The upper shell of a child's two-handed remote control closes over a rubber key mat and a circuit board. From the remote's middle, with height from its back, the lower shell meets it at 14.5 mm on two lobes of 30.5 radius at x = ±29.5, joined by a waist of 27.9 radius that comes in to y = ±22.5, with a horn of 130 radius that runs on from each lobe's front to x = ±14.2, and takes 2.3 × 8 tapping screws at (53, 0), (0, -16), (-10, 16) and (-51.3, -14.2); the board's face is at 18.7, and the mat on it is 0.8 thick; both are pierced 5.3 wide at the screws, and the mat 2.8 at (±38, 19.5). Sixteen keys rise to 25.2 mm and travel 0.7: discs of 8.5 radius at (±33, 0), split by a gap of 3.4, the left one into front and rear halves and the right one into left and right, bars about 12 × 5 at (±28, 21), (±24.5, -19.8) and (±41, -20), the last two pairs tilted 18°, those at ±24.5 with their outer ends to the rear and those at ±41 with their inner ends, bars 8 × 4.2 at (±45, ±9.5), tilted 40° with their outer ends away from the x axis, and two wedges near (10, 6) and (17, 15). A 3 mm lamp stands at (-4.7, -4.5), and two side keys, 14 × 4.4, cross the seam at 55° on the lobes' front. It must survive falls to the floor; 100,000 a year.

The shell has to hold the mat flat and guide every key, so I mould it in one piece of ABS with 1.5 mm walls, thinned to 1.0 mm in one field of the roof. The openings follow each key with 0.2 mm of clearance, enough for free travel without letting the keys tip far.

The main face lies at 23.1 mm, with a band and two rings raised 0.5 mm round the keys. Keys ending at 25.2 then stand 1.6 mm above the raised parts. At the front, between the horns, the face is sunk 0.5 mm to 22.6 while the ceiling stays at 21.6, so the roof there is only 1.0 mm thick, the thinnest that a fall can strike.

Five 2 mm pins reach down to 19.5 and keep the mat on the board. Two posts of 2.4 mm go past it to 18.7 and hold the board itself, so key presses do not lift its edge.

Four bosses end at the seam with pilots about 7 mm deep, and the screws come from the back, out of sight. The one nearest the rim is webbed to the wall. Half notches in the seam take the side keys, which can then be laid in before closing. A 4 mm radius rounds the outer edge for the hands, but not in the notch between the horns: cut plainly, the notch would have a square edge, and the horns would end in bare corners of about 70°. A radius of 0.5 mm takes these off. Along the notch it lies on the sunk face, since the 0.5 mm step would cut it away from the main one. I ask the lower shell's designer for the same radius on its notch and horns; without it, its corners would stand out 0.35 mm at the seam.

The part in CadQuery (millimetres):

```python
"""Remote top."""

import math
import cadquery as cq

THIN = 1.5
DRAFT = 1.0
PIN_DRAFT = 0.6
PLAY = 0.2
LEAD = 0.3
PILOT_D = 1.8
BOSS_D = 4.8
BOARD_T = 1.2
LINE_GROOVE = (0.5, 0.3)  # width and depth of the fine lines at the grips
LOBE_X = 29.5
LOBE_R = 30.5
WAIST = 22.5
RELIEF = 0.5
HORN_R, NOTCH_X, NOTCH_LEAN, NOSE_R, NOSE_H, GRIP_ANGLES = 130, 14.2, 28, 2.8, 1.6, (12, -78)  # the front edge; the seams of the grips
REMOTE_SEAM = 14.5
REMOTE_T = 23.1
REMOTE_EDGE = 4
NOTCH_EDGE = 0.5  # the radius on the notch and on the ends of the horns
KEY_R = 0.8
MAT_T = 0.8
REMOTE_BOARD_Z, REMOTE_SCREWS, RIM_SCREW_R, RIM_SCREW_ANGLE = REMOTE_SEAM + 3, [(53, 0), (0, -16), (-10, 16)], 26, 213
DPAD_X, DPAD_R, DPAD_GAP, DPAD_WELL_D, DPAD_RING_D, LAMP_AT = 33, 8.5, 3.4, 25, 35, (-4.7, -4.5)
REMOTE_KEYS = [  # of the right half: middle, length, width, angle, and whether the left end and the right end are round
    ((28, 21), 12, 5, 0, True, True), ((45, 9.5), 8, 4.2, 40, False, False), ((45, -9.5), 8, 4.2, -40, False, False),
    ((24.5, -19.8), 12.5, 5, -18, True, False), ((41, -20), 12, 5, 18, False, True)]
WEDGE_KEYS = [[(7.8, 11.3), (14.8, 7.4), (13.2, 2.8), (3.6, 3.3)], [(17.4, 19.6), (20.8, 15.4), (17, 10.4), (11, 14.4)]]
EDGE_KEY_ANGLE = 55
EDGE_KEY_W = 14
EDGE_KEY_H = 4.4


def polar(r, angle, about=(0, 0)):
    return (about[0] + r * math.cos(math.radians(angle)), about[1] + r * math.sin(math.radians(angle)))


def tan(angle):
    return math.tan(math.radians(angle))


def level(z, at=(0, 0)):
    return cq.Workplane("XY", origin=(at[0], at[1], z))


def placed(body, at, angle=0):
    return body.rotate((0, 0, 0), (0, 0, 1), angle).translate((at[0], at[1], 0))


def link(a, ra, b, rb, z0, z1):
    """Two circles and the tangents between them."""
    way = math.degrees(math.atan2(b[1] - a[1], b[0] - a[0]))
    side = math.degrees(math.acos((ra - rb) / math.dist(a, b)))
    return (
        level(z0)
        .moveTo(*polar(ra, way - side, a))
        .lineTo(*polar(rb, way - side, b))
        .threePointArc(polar(rb, way, b), polar(rb, way + side, b))
        .lineTo(*polar(ra, way + side, a))
        .threePointArc(polar(ra, way + 180, a), polar(ra, way - side, a))
        .close()
        .extrude(z1 - z0)
    )


def flared(length, w, at, angle, tip, root):
    """A bar of that size at its tip, which widens by its draft toward the root."""
    more = 2 * abs(root - tip) * tan(PIN_DRAFT)
    return placed(level(root).rect(length + more, w + more).extrude(tip - root, taper=PIN_DRAFT), at, angle)


def turned(profile, at=(0, 0), start=0.0, sweep=360.0):
    """A profile of (radius, z) turned about Z; a third number rounds that corner."""
    section = cq.Face.makeFromWires(cq.Wire.makePolygon([cq.Vector(p[0], 0, p[1]) for p in profile], close=True))
    for r, z, radius in [p for p in profile if len(p) == 3]:
        corner = min(section.Vertices(), key=lambda v: (v.Center() - cq.Vector(r, 0, z)).Length)
        section = section.fillet2D(radius, [corner])
    solid = cq.Solid.revolve(section, sweep, cq.Vector(0, 0, 0), cq.Vector(0, 0, 1))
    return placed(cq.Workplane(obj=solid), at, start)


def post(at, tip, root, d, draft=PIN_DRAFT):
    """d across at its tip, and wider by its draft toward its root."""
    return turned([(0, tip), (d / 2, tip), (d / 2 + abs(root - tip) * tan(draft), root), (0, root)], at)


def peg(at, tip, root, d, draft=PIN_DRAFT):
    """A post with a lead-in."""
    way = math.copysign(1, root - tip)
    return turned([(0, tip), (d / 2 - LEAD, tip), (d / 2, tip + way * LEAD), (d / 2 + abs(root - tip) * tan(draft), root), (0, root)], at)


def bore(at, mouth, floor, d=PILOT_D):
    """The drafted pilot of a screw, with a lead-in."""
    way, taper = math.copysign(1, floor - mouth), abs(floor - mouth) * tan(PIN_DRAFT)
    return turned([(0, mouth), (d / 2 + LEAD, mouth), (d / 2, mouth + way * LEAD), (d / 2 - taper, floor), (0, floor)], at)


def web(at, angle, w, tip, root):
    """Joins a boss fully to the wall that lies at that angle."""
    return flared(9, w, polar(4.5, angle, at), angle, tip, root)


LOBES = [(LOBE_X, 0), (-LOBE_X, 0)]
EDGE_KEYS = [(LOBES[0], EDGE_KEY_ANGLE), (LOBES[1], 180 - EDGE_KEY_ANGLE)]
RIM_SCREW = polar(RIM_SCREW_R, RIM_SCREW_ANGLE, LOBES[1])
REMOTE_JOINT = REMOTE_SEAM
MAT_Z = REMOTE_BOARD_Z + BOARD_T
MAT_PINS = [(-15, 5), (20, -5), (0, 13), (-33, -14), (33, 14)]
BOARD_GRIPS = [(38, 19.5), (-38, 19.5)]
HOLLOW_R = (LOBE_X ** 2 + WAIST ** 2 - LOBE_R ** 2) / (2 * (LOBE_R - WAIST))  # the radius of the waist


def notch_flanks(more=0.0):
    """The room between the horns, which widens toward the keys."""
    low, high = -more, LOBE_R + 3 + more
    wide, narrow = [NOTCH_X + (LOBE_R - 1 - y) * tan(NOTCH_LEAN) + more / math.cos(math.radians(NOTCH_LEAN)) for y in (low, high)]
    # the offset of the flanks is square to them, so the corners follow from y
    return [(-wide, low), (wide, low), (narrow, high), (-narrow, high)]


def remote_body(inset=0.0):
    """Two lobes and a waist. The front edge runs on from each lobe to the notch in the middle."""
    end = REMOTE_T - inset
    depth, lean = LOBE_R - inset, (end - REMOTE_SEAM) * tan(DRAFT)
    turn = math.degrees(math.atan2(WAIST + HOLLOW_R, LOBE_X))
    horn_sweep = 12.0

    def sector(r, about, start, sweep, way=1):
        """The body along one arc of its outline, which bulges (1) or is hollow (-1)."""
        return turned([(r - way * depth, REMOTE_SEAM), (r, REMOTE_SEAM), (r - way * lean, end, REMOTE_EDGE - inset), (r - way * depth, end)],
                      about, start, sweep)

    body = (
        sector(LOBE_R - inset, LOBES[0], turn - 180, 270 - turn)
        .union(sector(HOLLOW_R + inset, (0, -WAIST - HOLLOW_R), turn, 180 - 2 * turn, -1))
        .union(sector(LOBE_R - inset, LOBES[1], 90, 270 - turn))
        .union(sector(HORN_R - inset, (LOBE_X, LOBE_R - HORN_R), 90, horn_sweep))
        .union(sector(HORN_R - inset, (-LOBE_X, LOBE_R - HORN_R), 90 - horn_sweep, horn_sweep))
        .union(level(REMOTE_SEAM, (0, 13)).rect(20, 26).extrude(end - REMOTE_SEAM))  # the middle, up into the notch
    )
    height = end + 1 - REMOTE_SEAM
    flanks = level(end + 1).polyline(notch_flanks(inset + height * tan(DRAFT))).close().extrude(-height, taper=DRAFT)
    notch = post((0, WAIST + HOLLOW_R), REMOTE_SEAM, end + 1, 2 * (HOLLOW_R + inset), DRAFT).intersect(flanks)
    return body.cut(notch)


def notch_rounds():
    """What the radius takes off the ends of the horns, and off the notch's edge at the sunk face."""
    rounds, middle = [], (0, WAIST + HOLLOW_R)
    shell = remote_body(-0.02)  # a hair larger than the shell, so that only the radius cuts
    for s in (1, -1):
        room = level(REMOTE_SEAM, (s * (NOTCH_X + 1), LOBE_R - 1.2)).rect(6, 4).extrude(REMOTE_T - REMOTE_SEAM)
        horn = (
            room.intersect(shell)
            .edges()
            .filter(lambda e: e.Center().z > REMOTE_SEAM + 1 and abs(e.Center().x) < NOTCH_X + 1)
            .fillet(NOTCH_EDGE)
        )
        rounds.append(room.cut(horn))
    wall, top = HOLLOW_R + 0.12, REMOTE_T - RELIEF + 0.02  # the drafted wall of the notch and the sunk face, each with that hair
    sill = turned([(wall, REMOTE_SEAM), (wall, top, NOTCH_EDGE), (wall + 2, top), (wall + 2, REMOTE_SEAM)], middle)
    low, high = top - 1.2 * NOTCH_EDGE, REMOTE_T + 1
    mouth = level(low, middle).circle(wall + 1).extrude(high - low).intersect(level(low).polyline(notch_flanks()).close().extrude(high - low))
    return [*rounds, mouth.cut(sill)]


def grip_seams():
    core = remote_body(LINE_GROOVE[1])
    seams = [(LOBES[0], angle) for angle in GRIP_ANGLES] + [(LOBES[1], 180 - angle) for angle in GRIP_ANGLES]
    return [flared(REMOTE_EDGE + 1, LINE_GROOVE[0] - 0.1, polar(LOBE_R - REMOTE_EDGE / 2 + 0.5, angle, at), angle, REMOTE_SEAM, REMOTE_T + 1).cut(core)
            for at, angle in seams]


def key_holes(z0, z1, more=0.0):
    keys = []
    r, x0 = DPAD_R + more, DPAD_GAP / 2 - more
    y0 = math.sqrt(r ** 2 - x0 ** 2)
    for at, angle in [((-DPAD_X, 0), 90), ((-DPAD_X, 0), 270), ((DPAD_X, 0), 0), ((DPAD_X, 0), 180)]:
        arrow = level(z0).moveTo(x0, -y0).threePointArc((r, 0), (x0, y0)).close().extrude(z1 - z0)
        keys.append(placed(arrow.edges("|Z").fillet(KEY_R + more), at, angle))
    for corners in WEDGE_KEYS:
        wedge = level(z0).polyline(corners[::-1]).close().offset2D(more, "intersection").extrude(z1 - z0)
        keys.append(wedge.edges("|Z").fillet(KEY_R + more))
    for s in (1, -1):
        for (x, y), length, w, angle, *ends in REMOTE_KEYS:
            left, right = [(w / 2 - 0.2 if is_round else KEY_R) + more for is_round in ends[::s]]
            key = level(z0).rect(length + 2 * more, w + 2 * more).extrude(z1 - z0)
            key = key.edges("|Z and <X").fillet(left).edges("|Z and >X").fillet(right)
            keys.append(placed(key, (s * x, y), s * angle))
    return keys


def edge_key_notches():
    height = EDGE_KEY_H + 2 * PLAY
    return [placed(level(REMOTE_SEAM - height / 2).rect(6, EDGE_KEY_W + 2 * PLAY).extrude(height), polar(LOBE_R - 1, angle, at), angle)
            for at, angle in EDGE_KEYS]


roof = REMOTE_T - THIN
ribbon = [  # three convex pieces that overlap
    [(18, -7.5), (18, 1.5), (-32.4, 1.5), (-32.4, -14.5)],
    [(-DPAD_X, -16), (-3, -9), (12, -3), (-32, 13.5)],
    [(-DPAD_X, -3), (-2, -3), (-22, 15), (-DPAD_X, 17)]]

# the shell, with the nose in its notch
nose = (
    level(REMOTE_SEAM, (0, WAIST + NOSE_H - NOSE_R))
    .sphere(NOSE_R)
    .intersect(level(REMOTE_SEAM, (0, WAIST + 1.5)).rect(6, 5).extrude(3))
)
top = remote_body().union(nose)

# the sunk face behind the notch
sunk = level(REMOTE_T - RELIEF, (0, 34)).circle(22).extrude(RELIEF + 1)
top = top.cut(sunk.intersect(level(REMOTE_T - RELIEF).polyline(notch_flanks()).close().extrude(RELIEF + 1)))
for tool in notch_rounds():
    top = top.cut(tool)

# the raised rings and the ribbon between them
low, high = REMOTE_T - 0.5, REMOTE_T + RELIEF
raised = post((-DPAD_X, 0), high, low, DPAD_RING_D - 2 * (high - low) * tan(3), 3)
for piece in ribbon:
    raised = raised.union(level(low).polyline(piece).close().extrude(high - low, taper=3))
raised = raised.union(post((DPAD_X, 0), high, low, DPAD_RING_D - 2 * (high - low) * tan(3), 3))
top = top.union(raised)

tongue = (
    level(REMOTE_T, (-DPAD_X, 0)).circle(DPAD_WELL_D / 2).extrude(1)
    .union(link((-24, -1.2), 4.8, LAMP_AT, 3.2, REMOTE_T, REMOTE_T + 1))
    .union(link(LAMP_AT, 0.9, (0, -3.8), 0.9, REMOTE_T, REMOTE_T + 1))
    .union(link((0, -3.8), 0.8, (15, -1.5), 0.8, REMOTE_T, REMOTE_T + 1))
)
groove = level(REMOTE_T, (DPAD_X, 0)).circle((DPAD_WELL_D + 1) / 2).circle((DPAD_WELL_D - 1) / 2).extrude(1)
top = top.cut(tongue).cut(groove)

for tool in [remote_body(THIN), *edge_key_notches(), *grip_seams()]:
    top = top.cut(tool)

# bosses and pins
for at in REMOTE_SCREWS:
    top = top.union(peg(at, REMOTE_JOINT, roof + 0.3, BOSS_D))
for at in MAT_PINS:
    top = top.union(post(at, MAT_Z + MAT_T, roof + 0.3, 2))
for at in BOARD_GRIPS:
    top = top.union(post(at, MAT_Z, roof + 0.3, 2.4))

# the boss at the rim and its web, ended in the wall
within = remote_body(THIN / 2)
for feature in [peg(RIM_SCREW, REMOTE_JOINT, REMOTE_T, BOSS_D), web(RIM_SCREW, RIM_SCREW_ANGLE, BOSS_D - 0.6, REMOTE_JOINT + 0.4, REMOTE_T)]:
    top = top.union(feature.intersect(within))

for tool in key_holes(roof, REMOTE_T + 1, PLAY):
    top = top.cut(tool)
top = top.cut(level(roof, LAMP_AT).circle(3.2 / 2).extrude(REMOTE_T + 1 - roof))
for at in [*REMOTE_SCREWS, RIM_SCREW]:
    top = top.cut(bore(at, REMOTE_JOINT, roof))

result = top
```
